Four of these, end to corner, surround a steel plate and slide on belts. Sizes in mm; datum where the two guide faces meet at belt height, x along the side, y inward, z up.
- Guide faces: x = 0 and y = 0, up to z = 10. Bumpers 5 outside; sole 36 wide.
- Plate, 315 square: z 20 to 25, x and y from 2.5.
- Steel bushing, 20 across, waisted to 17 between two end ridges 3 high, z 10 to 20, at (57.5, 18), pressed into the plate. Beneath it a pawl passes: 25 wide, 9.5 high.
- Blades, 2 thick and 5 high, cross at x = 37.5, x = 282.5 and y = 37.5.
- Steel sensor targets, 1 thick: strip 18 × 5.4, two holes, in the x bumper at y = 21; disc 20 across, one hole, in the sole at (262.5, 18).
- A pawl pushes the inner face outward at x = 262.5: 820 N, 2 million times.
- Must drain static charge; 30 to 70 % humidity.
- 16,000 a year.

So many grooves and recesses, 16,000 times a year, call for injection moulding. Carbon-black-filled PA6 slides on the belts and conducts, but swells about 0.6 % with moisture. The bushing therefore fixes the module at one point, and the far end stops at x = 280, 2.5 mm short of its neighbour.

The pawl would swing that end outward, so it carries a 33 mm tongue that plugs into a socket in the next corner. With its root 222.5 mm from the bushing, the tongue takes up to 820 × 205 / 222.5 = 755 N. The socket's outer wall has four ribs behind it. Inside corners near the bushing are rounded, the passage's upper one by only 1.5 mm: a 2 mm round would reach 0.2 mm into the pawl's space, and 1.5 mm clears it by 0.1 mm. This joint needs a life test.

The plate's edge lies between a 2.5 mm shelf and a lip. Pockets open inward and keep the walls near 3 mm; the two behind the pawl's face have raised floors, so that the face stays closed to z = 9. The bushing's seat is 19.8 mm, undrafted. Heat-staked studs hold the targets.

The part in build123d (millimetres):

```python
"""Frame module. One side and one corner of the frame; the origin is where its two guide faces would meet, on the belt."""

from math import pi, radians, tan
from build123d import *

SIZE = 320  # workpiece carrier 320, over the guide faces
HALF = SIZE / 2
HEIGHT = 28
RUNNER_H = 10
RUNNER_W = 36
BUSH_X, BUSH_Y = 57.5, 18
PASSAGE_W, PASSAGE_LEAD = 26, 2  # lets the stop gate's pawl through
PASSAGE_R = 1.5  # in its upper corner, where a round of 2 would touch the pawl
PASSAGE_NEAR, PASSAGE_FAR = BUSH_X - PASSAGE_W / 2, BUSH_X + PASSAGE_W / 2
SEAM = 37.5  # seams and guide grooves lie on these lines
GUIDE_MOUTH, GUIDE_L = 10, RUNNER_W + 0.4
GUIDE_THROAT, GUIDE_THROAT_L, GUIDE_DEPTH = 3, 10, 6.5  # both flanks flare from the throat to the mouths
PLATE, PLATE_Z = 315, 20
PLATE_T = 5
PRESS_LEAD = 0.8  # length of the cones that start the ridges in their seat
BODY_D, BODY_L = 20, PLATE_Z - RUNNER_H
SEAT_D = BODY_D - 0.2  # 0.08 tight once the module is conditioned
BEAD_H, BEAD_RAMP = 0.2, 0.4  # in the seat, caught between the ridges
RIDGE_W = 3
STRIP_L, STRIP_H = 18, 5.4
STRIP_Y, STUD_PITCH = 21, 12
DISC_D = 20
TARGET_T, TARGET_PLAY = 1, 0.2  # mild steel, 1 thick as in IEC 60947-5-2
STRIP_RECESS, DISC_RECESS = 1.5, 2.5  # clear of the next pallet, and of the belt when the sole is worn
STUD_D, STUD_HOLE, STUD_BOSS_D = 1.9, 2.2, 4.5
HEAD_D, HEAD_DOME = 3.2, 0.15
BUMPER, BAND_TOP, SLOPE = 5, 16.5, 23
BUMPER_R, RUNNER_R = 8, 10  # at the pallet's corners
RIM_R, BAND_R, EDGE_R = 1.5, 4, 0.5
LIP = 5
SEAM_GAP = 1  # once conditioned; room to grow further with warmth and damp
SWELL = 1.5  # the straight end is moulded short by what conditioning adds between two bushings
SOLE_EDGE = 1.2
FIN_LIFT = 0.6  # the fin beside the passage is too thin to run on the belt
DRAFT = 0.6
WALL, SHELF, RIB, CORE_R = 3, 2.5, 2, 0.8
GROOVE_PLAY, EDGE_PLAY = 0.3, 0.3  # over the plate's rolled face and beyond its cut edge
GROOVE_BACK = HALF - PLATE / 2 - EDGE_PLAY
POCKETS, POCKET_RIB = 11, 1  # draft brings these ribs to 0.6 of the outer wall
STOP_X, STOP_POCKETS, STOP_WALL = 249, 2, 4  # these have raised floors, over the wall that the stop gate meets
TONGUE_L, TONGUE_W, TONGUE_Y, TONGUE_R, TONGUE_PLAY = 33, 28, 18.5, 2, 0.2
SHOULDER_R, FLARE_W, FLARE_L = 3.5, 2.5, 4  # the round at its outer root, and the socket's mouth that clears it
NOTCH_R, BRACE_PITCH = 2, 4.5  # inside corners beside the bushing, and the ribs behind the socket: they carry the stop gate's blow
CRUSH_H, CRUSH_R = 0.35, 0.8  # ribs that take up its play and make it a press fit
EYE_D, EYE_WALL, PIN_D, PIN_PITCH = 20, 2.5, 3, 19  # the tongue's eye and the core pins round it
BEARING_Z, BEARING_STEP = 14.5, 0.5  # the tongue bears on the socket's outer wall close under the shelf
FLOOR_R, ROOT_R, RAIL_W = 2.5, 1.5, 1.5  # rounds inside and outside that wall's foot; the ledge under the tongue
BOSS_D, DISC_LEDGE, FIN_SLOT_L, FIN_SLOT_W = 24.4, 1, 16, 1.5
TONGUE_OUT, TONGUE_IN = TONGUE_Y - TONGUE_W / 2, TONGUE_Y + TONGUE_W / 2
END_X = SIZE - SEAM - SEAM_GAP - SWELL
DISC_X = SIZE - BUSH_X - SWELL
TIP_X = END_X + TONGUE_L
EYE_X = TIP_X - EYE_WALL - EYE_D / 2
CORE_TOP, BUMPER_FLOOR = PLATE_Z - SHELF, RUNNER_H + SHELF
BUSH_AT = Pos(BUSH_X, BUSH_Y, RUNNER_H)
STRIP_AT = Plane((STRIP_RECESS - BUMPER, STRIP_Y, RUNNER_H + STRIP_H / 2), x_dir=(0, -1, 0), z_dir=(-1, 0, 0)).location
DISC_AT = Pos(DISC_X, BUSH_Y, DISC_RECESS) * Rot(X=180)
STUDS = [STRIP_AT * Pos(X=-STUD_PITCH / 2), STRIP_AT * Pos(X=STUD_PITCH / 2), DISC_AT]
PARTING = Plane.XY.offset(RUNNER_H)
INSIDE = Plane.XZ.offset(-SEAM)
UP, DOWN, OUTWARD = (0, 0, 1), (0, 0, -1), (0, -1, 0)


def span(u0, u1, v0, v1):
    """The corners of a rectangle between two pairs of limits."""
    return [(u0, v0), (u1, v0), (u1, v1), (u0, v1)]


def row(start, end, count, rib=RIB):
    """The limits of equal pockets from start to end, with ribs between them."""
    pitch = (end - start + rib) / count
    return [(start + i * pitch, start + (i + 1) * pitch - rib) for i in range(count)]


def stud(staked):
    """A target's stud: straight as moulded, or heat-staked so that it fills the countersink."""
    hole, head = STUD_HOLE / 2, HEAD_D / 2
    with BuildPart() as rivet:
        with BuildSketch(Plane.XZ):
            with BuildLine():
                side = Polyline((0, TARGET_T + HEAD_DOME), (0, 0), (hole, 0), (hole, TARGET_T - head + hole), (head, TARGET_T))
                TangentArc(side @ 0, side @ 1, tangent=(1, 0))
            make_face()
        revolve(axis=Axis.Z)
    with BuildPart() as pin:
        with BuildSketch():
            Circle(STUD_D / 2)
        extrude(amount=rivet.part.volume / (pi * STUD_D**2 / 4))
    return rivet.part if staked else pin.part


def drafted(sketch, way, depth):
    """Each face of a sketch, extruded with the mould's draft on all its sides."""
    prisms = []
    for face in sketch.sketch.faces():
        with BuildPart() as prism:
            extrude(face, depth, dir=way)
            neutral = Plane(face.center(), z_dir=way)
            draft(faces().filter_by(neutral, reverse=True), neutral, DRAFT)
        prisms.append(prism.part)
    return prisms


def tongue():
    """Plugs into the next module's corner, and narrows as the socket does."""
    root, low, high, slope = END_X - CORE_R, GUIDE_DEPTH, CORE_TOP - TONGUE_PLAY, tan(radians(DRAFT))
    narrowing = (TIP_X - root) * slope

    def wedge(v0, v1):
        return [(root, v0), (TIP_X, v0 + narrowing), (TIP_X, v1 - narrowing), (root, v1)]

    with BuildPart() as plug:
        with BuildSketch(PARTING, mode=Mode.PRIVATE) as plan:
            Polygon(*wedge(TONGUE_OUT, TONGUE_IN), align=None)
            Polygon(*span(root, END_X, EDGE_R, TONGUE_IN + RIB), align=None)
            for flank, radius in ((TONGUE_OUT, SHOULDER_R), (TONGUE_IN, CORE_R)):
                fillet(vertices().sort_by_distance((END_X, flank))[0], radius)
            fillet(vertices().group_by(Axis.X)[-1], TONGUE_R)
        add(drafted(plan, UP, RUNNER_H) + drafted(plan, DOWN, RUNNER_H))
        with BuildSketch(INSIDE):
            Polygon(*wedge(low, high), align=None)
        extrude(amount=SEAM, mode=Mode.INTERSECT)
        top = faces().sort_by(Axis.Z)[-1]
        chamfer(top.edges().filter_by_position(Axis.X, END_X - CORE_R / 4, TIP_X), EDGE_R)

        # Crush ribs beside the eye. The outer flank has none: it lies on the socket's wall and carries the stop gate's blow.
        start = EYE_X - EYE_D / 2
        sunk = (start - root) * slope + CRUSH_R - CRUSH_H
        with Locations(Plane.YZ.offset(start)):
            with Locations((TONGUE_IN - sunk, RUNNER_H), (TONGUE_IN - RIB, high - sunk), (TONGUE_IN - RIB / 2, low + sunk)):
                Cone(CRUSH_R, CRUSH_R - EYE_D * slope, EYE_D, align=(Align.CENTER, Align.CENTER, Align.MIN))
    return plug.part


def side_cores():
    """The hollows that open toward the pallet's middle: plate groove, socket, the tongue's root and the row of pockets."""
    with BuildPart() as groove:  # the shelf stays flat, to bear the plate
        with BuildSketch(Plane.XZ.offset(-GROOVE_BACK)):
            Polygon(*span(GROOVE_BACK, END_X + WALL, PLATE_Z, PLATE_Z + PLATE_T + GROOVE_PLAY), align=None)
        extrude(amount=GROOVE_BACK - SEAM)
        draft([faces().sort_by(Axis.X)[0], faces().sort_by(Axis.Z)[-1]], Plane.XZ.offset(-GROOVE_BACK), DRAFT)
    with BuildPart() as socket:  # its far end follows the corner's round
        with BuildSketch(INSIDE, mode=Mode.PRIVATE) as mouth:
            back, inner, rail = TONGUE_OUT - BEARING_STEP, TONGUE_IN + TONGUE_PLAY, GUIDE_DEPTH - TONGUE_PLAY
            Polygon((back, WALL), (inner - RAIL_W, WALL), (inner - RAIL_W, rail), (inner, rail), (inner, CORE_TOP),
                    (TONGUE_OUT, CORE_TOP), (TONGUE_OUT, BEARING_Z), (back, BUMPER_FLOOR), align=None)
            wall_foot, rail_foot = vertices().group_by(Axis.Y)[0].sort_by(Axis.X)
            fillet([rail_foot, *vertices().group_by(Axis.Y)[-1]], CORE_R)
            fillet(vertices().sort_by_distance(wall_foot)[0], FLOOR_R)
        add(drafted(mouth, OUTWARD, SEAM - WALL))
        with BuildSketch(), Locations((HALF, HALF)):
            RectangleRounded(SIZE - 2 * SHELF, SIZE - 2 * SHELF, RUNNER_R - RIB)
        extrude(amount=PLATE_Z, mode=Mode.INTERSECT)
        with BuildPart():  # the mouth flares round the tongue's shoulder
            with BuildSketch(INSIDE, mode=Mode.PRIVATE) as flare:
                Polygon(*span(TONGUE_OUT - FLARE_W, TONGUE_Y, GUIDE_DEPTH - ROOT_R, CORE_TOP), align=None)
            add(drafted(flare, OUTWARD, 2 * FLARE_L))
            split(bisect_by=Plane((TONGUE_OUT - FLARE_W, SEAM, 0), z_dir=(FLARE_L, FLARE_W, 0)))
    with BuildSketch(INSIDE) as in_tongue:  # leaves the tongue's root a channel, open inward
        Polygon(*span(END_X + RIB / 2, EYE_X - EYE_D / 2 - EYE_WALL, GUIDE_DEPTH + WALL, CORE_TOP - WALL), align=None)
        fillet(vertices(), TONGUE_R)

    with BuildPart() as pockets:
        with BuildSketch(INSIDE, mode=Mode.PRIVATE) as mouths:
            for x0, x1 in row(PASSAGE_FAR + WALL, STOP_X, POCKETS, POCKET_RIB):
                Polygon(*span(x0, x1, WALL, CORE_TOP), align=None)
            for x0, x1 in row(STOP_X + RIB, END_X - WALL, STOP_POCKETS) + [(TONGUE_IN + RIB, PASSAGE_NEAR - RIB)]:
                Polygon(*span(x0, x1, GUIDE_DEPTH + SHELF, CORE_TOP), align=None)
            for x0, x1 in ((PASSAGE_NEAR - RIB, PASSAGE_NEAR), (PASSAGE_FAR, PASSAGE_FAR + WALL)):
                Polygon(*span(x0, x1, RUNNER_H + WALL, CORE_TOP), align=None)
            knee = (PASSAGE_NEAR - RIB, GUIDE_DEPTH + SHELF)  # where the floor steps up over the passage
            fillet(vertices().sort_by_distance(knee)[1:], CORE_R)
            fillet(vertices().sort_by_distance(knee)[0], FLOOR_R)
        add(drafted(mouths, OUTWARD, SEAM + BUMPER - WALL))
        with BuildSketch(Plane.YZ):  # only their upper part reaches on into the bumper
            rise = (WALL + BUMPER) * tan(radians(DRAFT))
            Polygon((-BUMPER, 0), (WALL, 0), (WALL, BUMPER_FLOOR), (-BUMPER, BUMPER_FLOOR + rise), align=None)
        extrude(amount=END_X, mode=Mode.SUBTRACT)
    return [groove.part, socket.part, *drafted(in_tongue, OUTWARD, SEAM - TONGUE_OUT - WALL), pockets.part]


def bottom_cores():
    """The hollows that open downward: in and round the bosses of bushing and bottom target, and in bumper, fin and tongue."""
    mouth, throat = (SIZE - SEAM - SWELL - width / 2 - WALL for width in (GUIDE_MOUTH, GUIDE_THROAT))
    cores = []
    for x, z, top, outline in (
            (BUSH_X, RUNNER_H, CORE_TOP, span(PASSAGE_NEAR + RIB, PASSAGE_FAR - RIB, WALL - BUMPER, RUNNER_W - WALL)),
            (DISC_X, 0, GUIDE_DEPTH, [(STOP_X + RIB, WALL), (mouth, WALL), (throat, BUSH_Y),
                                      (mouth, RUNNER_W - STOP_WALL), (STOP_X + RIB, RUNNER_W - STOP_WALL)])):
        with BuildSketch(Plane.XY.offset(z)) as coring:
            Polygon(*outline, align=None)
            with Locations((x, BUSH_Y)):
                Circle(BOSS_D / 2, mode=Mode.SUBTRACT)
                Rectangle(RIB, 2 * RUNNER_W, mode=Mode.SUBTRACT)  # ribs tie the boss to the walls
            fillet(vertices().filter_by_position(Axis.X, PASSAGE_NEAR + WALL, END_X), CORE_R)
            if x == BUSH_X:
                fillet(vertices().group_by(Axis.X)[0], NOTCH_R)
        cores += drafted(coring, UP, top - z)
    with BuildSketch(PARTING) as in_bumper:  # round the corner, so that the socket's walls run from sole to shelf
        with Locations((HALF, HALF)):
            RectangleRounded(SIZE + 2 * (BUMPER - WALL), SIZE + 2 * (BUMPER - WALL), BUMPER_R - WALL)
            RectangleRounded(SIZE, SIZE, RUNNER_R, mode=Mode.SUBTRACT)
        Polygon(*span(-BUMPER, TONGUE_IN, -BUMPER, SEAM - RIB), align=None, mode=Mode.INTERSECT)
        with Locations((0, STRIP_Y)), GridLocations(0, STUD_PITCH, 1, 2):
            Rectangle(2 * BUMPER, RIB, mode=Mode.SUBTRACT)  # ribs back the studs and brace the socket's wall
        with Locations((0, STRIP_Y + STUD_PITCH / 2)), GridLocations(0, 2 * BRACE_PITCH, 1, 2):
            Rectangle(2 * BUMPER, RIB, mode=Mode.SUBTRACT)  # two more where the tongue bears
        fillet([corner for corner in vertices() if max(corner.X, corner.Y) > RUNNER_R + CORE_R], CORE_R)
    with BuildSketch() as in_fin, Locations(((SEAM + GUIDE_THROAT / 2 + PASSAGE_NEAR) / 2, BUSH_Y)):
        SlotOverall(FIN_SLOT_L, FIN_SLOT_W, rotation=90)
    with BuildSketch(Plane.XY.offset(GUIDE_DEPTH)) as pins, Locations((EYE_X, TONGUE_Y)), GridLocations(PIN_PITCH, PIN_PITCH, 2, 2):
        Circle(PIN_D / 2)
    with BuildSketch() as ring, Locations((DISC_X, BUSH_Y)):
        Circle(DISC_D / 2 - DISC_LEDGE)
        Circle(STUD_BOSS_D / 2, mode=Mode.SUBTRACT)
    with BuildSketch(Plane.XY.offset(GUIDE_DEPTH)) as eye, Locations((EYE_X, TONGUE_Y)):
        Circle(EYE_D / 2)
    with BuildPart() as seat:  # grips the bushing, and so has no draft; the bead strips off its core
        with BuildSketch(Plane.XZ):
            wall, low, high = SEAT_D / 2, RIDGE_W, BODY_L - RIDGE_W
            Polygon((0, 0), (wall + PRESS_LEAD, 0), (wall, PRESS_LEAD), (wall, low), (wall - BEAD_H, low + BEAD_RAMP),
                    (wall - BEAD_H, high - BEAD_RAMP), (wall, high), (wall, BODY_L), (0, BODY_L), align=None)
        revolve(axis=Axis.Z)
    return [*cores, *drafted(in_bumper, UP, CORE_TOP - RUNNER_H), *drafted(in_fin, UP, GUIDE_DEPTH), *drafted(ring, UP, GUIDE_DEPTH),
            *drafted(pins, UP, CORE_TOP - WALL - GUIDE_DEPTH), *drafted(eye, UP, CORE_TOP - GUIDE_DEPTH), BUSH_AT * seat.part]


def solid_module(staked):
    """The frame module before it is cored."""
    step = [(RUNNER_W, RUNNER_W), (RUNNER_W, SEAM)]
    with BuildPart() as module:
        # Bumper band and sloping rim: a quarter of the ring, from seam to seam
        with BuildSketch(PARTING), Locations((HALF, HALF)):
            RectangleRounded(SIZE + 2 * BUMPER, SIZE + 2 * BUMPER, BUMPER_R)
        extrude(amount=BAND_TOP - RUNNER_H, taper=DRAFT)
        extrude(faces().sort_by(Axis.Z)[-1], amount=HEIGHT - BAND_TOP, taper=SLOPE)
        fillet(edges().group_by(Axis.Z)[2], BAND_R)
        fillet(edges().group_by(Axis.Z)[-1], RIM_R)
        with BuildSketch(PARTING, mode=Mode.PRIVATE) as quarter:
            Polygon((-SEAM, -SEAM), (END_X, -SEAM), (END_X, RUNNER_W), *step, (-SEAM, SEAM), align=None)
        add(drafted(quarter, UP, HEIGHT), mode=Mode.INTERSECT)
        seams = faces().sort_by(Axis.X)[-1].edges() + faces().sort_by(Axis.Y)[-1].edges()
        fillet([edge for edge in seams if min(edge.center().X, edge.center().Y) < LIP or edge.center().Z > PLATE_Z], EDGE_R)

        # Lip over the plate's edge
        with BuildSketch(Plane.XY.offset(HEIGHT), mode=Mode.PRIVATE) as opening, Locations((HALF, HALF)):
            Rectangle(SIZE - 2 * LIP, SIZE - 2 * LIP)
        add(drafted(opening, DOWN, HEIGHT - PLATE_Z), mode=Mode.SUBTRACT)
        fillet(edges().group_by(Axis.Z)[-1].filter_by(lambda edge: min(edge.center().X, edge.center().Y) > LIP - EDGE_R), EDGE_R)

        # Runner, parted by the stop gate's passage
        with BuildSketch(PARTING, mode=Mode.PRIVATE) as runner:
            Polygon((0, 0), (PASSAGE_NEAR, 0), (PASSAGE_NEAR, RUNNER_W), *step, (0, SEAM), align=None)
            Polygon(*span(PASSAGE_FAR, END_X, 0, RUNNER_W), align=None)
            fillet(vertices().sort_by_distance((0, 0))[0], RUNNER_R)
            chamfer(vertices().filter_by_position(Axis.X, PASSAGE_FAR, PASSAGE_FAR), PASSAGE_LEAD)
        add(drafted(runner, DOWN, RUNNER_H))
        fillet(edges().sort_by_distance((PASSAGE_NEAR, BUSH_Y, RUNNER_H))[0], PASSAGE_R)

        # Waisted guide grooves: one beside the passage, and half of one at each seam
        with BuildSketch(mode=Mode.PRIVATE) as grooves:
            with Locations((SEAM, BUSH_Y), (SIZE - SEAM - SWELL, BUSH_Y), Pos(BUSH_Y, SEAM) * Rot(Z=90)):
                flank = [(GUIDE_MOUTH / 2, -GUIDE_L / 2), (GUIDE_THROAT / 2, -GUIDE_THROAT_L / 2),
                         (GUIDE_THROAT / 2, GUIDE_THROAT_L / 2), (GUIDE_MOUTH / 2, GUIDE_L / 2)]
                Polygon(*flank, *[(-x, -y) for x, y in flank], align=None)
        under_socket, *others = ShapeList(drafted(grooves, UP, GUIDE_DEPTH)).sort_by(Axis.X)
        under_wall = under_socket.edges().sort_by_distance((TONGUE_OUT, SEAM - GUIDE_MOUTH / 2, GUIDE_DEPTH))[0]
        behind_rail = under_socket.edges().group_by(Axis.Z)[-1].filter_by(lambda edge: edge.center().Y < edge.center().X < SEAM - EDGE_R)
        add([under_socket.solid().fillet(ROOT_R, [under_wall, *behind_rail]), *others], mode=Mode.SUBTRACT)

        # Lead-ins on both soles and on the fin, to ride over the joints between belts
        with BuildSketch():
            Polygon(*span(SEAM, PASSAGE_NEAR, 0, RUNNER_W), align=None)
        extrude(amount=FIN_LIFT, mode=Mode.SUBTRACT)
        chamfer(faces().filter_by(Axis.Z).group_by(Axis.Z)[1].edges(), SOLE_EDGE - FIN_LIFT)
        chamfer(faces().group_by(Axis.Z)[0].edges(), SOLE_EDGE)
        add(tongue())

        # Seats and studs for the targets
        with BuildSketch(STRIP_AT):
            Rectangle(STRIP_L + 2 * TARGET_PLAY, STRIP_H + 2 * TARGET_PLAY)
        with BuildSketch(DISC_AT):
            Circle(DISC_D / 2 + TARGET_PLAY)
        extrude(amount=DISC_RECESS, mode=Mode.SUBTRACT)
        with Locations(*STUDS):
            add(stud(staked))
    return module.part


staked = True

with BuildPart() as module:
    add(solid_module(staked))
    for core in side_cores() + bottom_cores():
        add(core, mode=Mode.SUBTRACT)

result = module.part
```
